Each pole of a 10 A circuit breaker has one swinging contact arm, which makes 2,000,000 arms a year. Measured from its pivot, a 4 mm trunnion, it must press on a silver-alloy pad centred 21.5 mm along and 1.8 mm below, with about 4 N. Between 17.3 and 18.4 mm along stands a wall that is closed up to 1.5 mm above the pivot and has a slot 2 mm wide above that. A coil spring, 2.8 mm outside and 1.9 mm inside, pushes with 10.5 N on the arm 9 mm below the pivot and 7.3 mm back from it. A release bar, 9.5 to 13.8 mm along with its top 1 mm above the pivot, has to turn 11.5° before it touches the arm. To switch off, a lug that turns with the trunnion, 4.2 to 6.4 mm from the pivot with its face 12° above level, has to turn 6° before it lifts the arm. A 1 mm² copper braid is welded on near the pivot. It should last 4,000 operations.

The arm carries current and force together, so it is blanked from 1.2 mm copper and silver plated. At that thickness it passes the 2 mm slot with 0.4 mm each side.

From the hub the arm rises over the wall and drops to the pad behind it. Its underside is cut at 11.5°, so the release bar meets it flat at exactly that angle. Nearer the hub the edge points at the pivot, 18° above level, so the lug meets it flat after its 6°. Between braid and pad the narrowest part is 3.0 mm deep: 3.6 mm² for 10 A, or 2.8 A/mm². Bending reaches about 30 MPa, in the tail, which is low for copper.

The foot that meets the pad has large round corners, so it touches near the middle. It does not roll or rub the pad clean as it closes, because the arm turns about a fixed pivot and stops where it lands. Plating is cheaper than a second silver tip, but it is the side that wears first.

Below the pivot a tail takes the spring. Its peg, 1.4 mm high and 1.5 mm long, fits inside the coil. The 4.2 mm hole turns freely on the trunnion, and the broad copper above it gives the braid its place.

The part in OpenSCAD (millimetres):

```openscad
// Moving contact.

$fn = 96;
eps = 0.01;

HEIGHT = 85;
MID = HEIGHT / 2;
PLAY = 0.1;
TRUNNION_D = 4;
ARM_T = 1.2;
ARM_HUB = 3.7;
ARM_EDGE = 18;
HAMMER = 11.5;
TAIL_TOP = 1;
TAIL_END = 13.8;
CONTACT_TOP = 39.7;
TIP = [2.8, 1, 4];
CONTACT_SPRING_LENGTH = 6.5;
CONTACT_SEAT = [-0.8, -9];

function polar(r, angle, about = [0, 0]) = about + r * [cos(angle), sin(angle)];

// A point of a frame that is turned by angle.
function turned(point, angle) = polar(point[1], angle + 90, polar(point[0], angle));

function xy(p) = [p[0], p[1]];
function unit(v) = v / norm(v);

// The arc of radius r that rounds corner p between its neighbours a and b.
function corner(a, p, b, r) =
    let (
        u = unit(a - p),
        v = unit(b - p),
        half = acos(u * v) / 2,
        centre = p + unit(u + v) * r / sin(half),
        start = p + u * r / tan(half) - centre,
        from = atan2(start[1], start[0]),
        sweep = sign(cross(v, u)) * (180 - 2 * half),
        steps = max(2, ceil(abs(sweep) * $fn / 360))
    )
    [for (i = [0:steps]) polar(r, from + sweep * i / steps, centre)];

// A face from corners [x, y] or [x, y, radius].
module outline(points) {
    n = len(points);
    polygon([
        for (i = [0:n - 1])
            let (p = points[i])
            each len(p) > 2
                ? corner(xy(points[(i + n - 1) % n]), xy(p), xy(points[(i + 1) % n]), p[2])
                : [p]
    ]);
}

TAIL_X = CONTACT_SEAT[0] - CONTACT_SPRING_LENGTH;
FACE_Y = CONTACT_TOP + TIP[1] - MID;
ARM_OUTLINE = [
    polar(ARM_HUB, ARM_EDGE),
    turned([8.8, TAIL_TOP], HAMMER),
    turned([TAIL_END + 0.4, TAIL_TOP], HAMMER),
    [17.3, 3.8, 2],
    [19.7, 1, 2],
    [19.7, FACE_Y, 1.4],
    [23.3, FACE_Y, 1.4],
    [24.1, 2.5, 2],
    [21, 6.8, 3],
    [14, 6.8, 3],
    [6, 6, 3],
    [0.5, ARM_HUB + 0.3, 1],
    [-ARM_HUB + 0.7, ARM_HUB, 3],
    [-4.4, -0.3, 1],
    [TAIL_X - 2.5, -5.2, 1.5],
    [TAIL_X - 2.5, -11, 0.8],
    [TAIL_X, -11, 0.5],
    [TAIL_X, CONTACT_SEAT[1] - 0.7],
    [TAIL_X + 1.5, CONTACT_SEAT[1] - 0.7, 0.4],
    [TAIL_X + 1.5, CONTACT_SEAT[1] + 0.7, 0.4],
    [TAIL_X, CONTACT_SEAT[1] + 0.7],
    [TAIL_X, -6.6, 0.8],
    [-3, -ARM_HUB, 1],
    [ARM_HUB, -ARM_HUB, 3.5]
];
ARM_HOLE = TRUNNION_D + 2 * PLAY;

module arm() {
    difference() {
        linear_extrude(ARM_T, center = true)
            outline(ARM_OUTLINE);
        cylinder(d = ARM_HOLE, h = ARM_T + 2 * eps, center = true);
    }
}

arm();
```
